Behind the end wall of a pallet cart, an emergency stop button and, beside it, an aerial each stand in a well below the top cover, and each needs one of these to stand on. From the wall's inner face and the cover's underside, the fitting's axis is 59 mm in, its seat 24 mm down, and two M5 threads in the wall lie 50 mm down and 66 apart; a rubber collar, 78 mm across, stands on the piece around the fitting. The fittings need a 22.3 mm hole, a palm may strike with 300 N, and 600 pieces are needed a year.

The collar settles the size. At 78 mm across and 59 mm from the wall it reaches 98 mm in, so the shelf is 80 mm wide and 100 long, and closes the well's floor.

One bend makes both shelf and foot from 4 mm DC01. The foot hangs 33 mm down the wall, with 5.5 mm holes 26 mm below the seat, where the wall's threads are. A 300 N blow acts 57 mm from the foot's middle. Across the foot at its holes, 69 mm of steel remain, and the stress is 93 MPa, so the button doesn't give way under a hard palm.

The 22.3 mm hole suits both fittings, so button and aerial share one part.

CAD program (FreeCAD, mm):

```python
"""Button shelf.

y runs from the wall's inner face into the cart, and z up from the seat, which lies 24 below the cover's underside.
END_Y and WELL_Y are measured from the middle of the cart, STOP_Z and SHELF_Z from its underside.
"""

import math

import FreeCAD as App
import Part
from FreeCAD import Vector

CLEAR = {3: 3.4, 4: 4.5, 5: 5.5, 6: 6.6, 8: 9, 10: 11}  # ISO 273 medium
END_Y = 613  # inner face of the end walls
STOP_Z = 139
BUTTON_HOLE = 22.3
CUP_SCREWS = (66, 38)
WELL_Y = 554
SHELF_Z, SHELF_W, SHELF_L, SHELF_DROP = 146, 80, 100, 33
SHELF_SCREWS, SHELF_SCREW_Z = CUP_SCREWS[0], STOP_Z - CUP_SCREWS[1] / 2  # the wall's M5 threads: the lower two of four which, at the cart's other end, hold the cup of a second stop button
TRAY_T = 4


def folded(length, drop, t, r, x):
    """The section of a bent sheet, at x: t is its thickness, and r is the inside radius."""
    c = r + t  # the bend's axis lies at y = c, z = -c

    def at(y, z):
        return Vector(x, y, z)

    def bend(radius):
        k = radius * math.sqrt(0.5)
        return Part.Arc(at(c, radius - c), at(c - k, k - c), at(c - radius, -c)).toShape()

    return Part.Face(Part.Wire([
        Part.makeLine(at(length, 0), at(c, 0)),
        bend(r + t),
        Part.makeLine(at(0, -c), at(0, -drop)),
        Part.makeLine(at(0, -drop), at(t, -drop)),
        Part.makeLine(at(t, -drop), at(t, -c)),
        bend(r),
        Part.makeLine(at(c, -t), at(length, -t)),
        Part.makeLine(at(length, -t), at(length, 0)),
    ]))


shelf = folded(SHELF_L, SHELF_DROP, TRAY_T, TRAY_T, -SHELF_W / 2).extrude(Vector(SHELF_W, 0, 0))
holes = [Part.makeCylinder(BUTTON_HOLE / 2, TRAY_T, Vector(0, END_Y - WELL_Y, -TRAY_T))]
for s in (-1, 1):
    p = Vector(s * SHELF_SCREWS / 2, 0, SHELF_SCREW_Z - SHELF_Z)
    holes.append(Part.makeCylinder(CLEAR[5] / 2, TRAY_T, p, Vector(0, 1, 0)))
shelf = shelf.cut(holes)

result = shelf
Part.show(result)
```
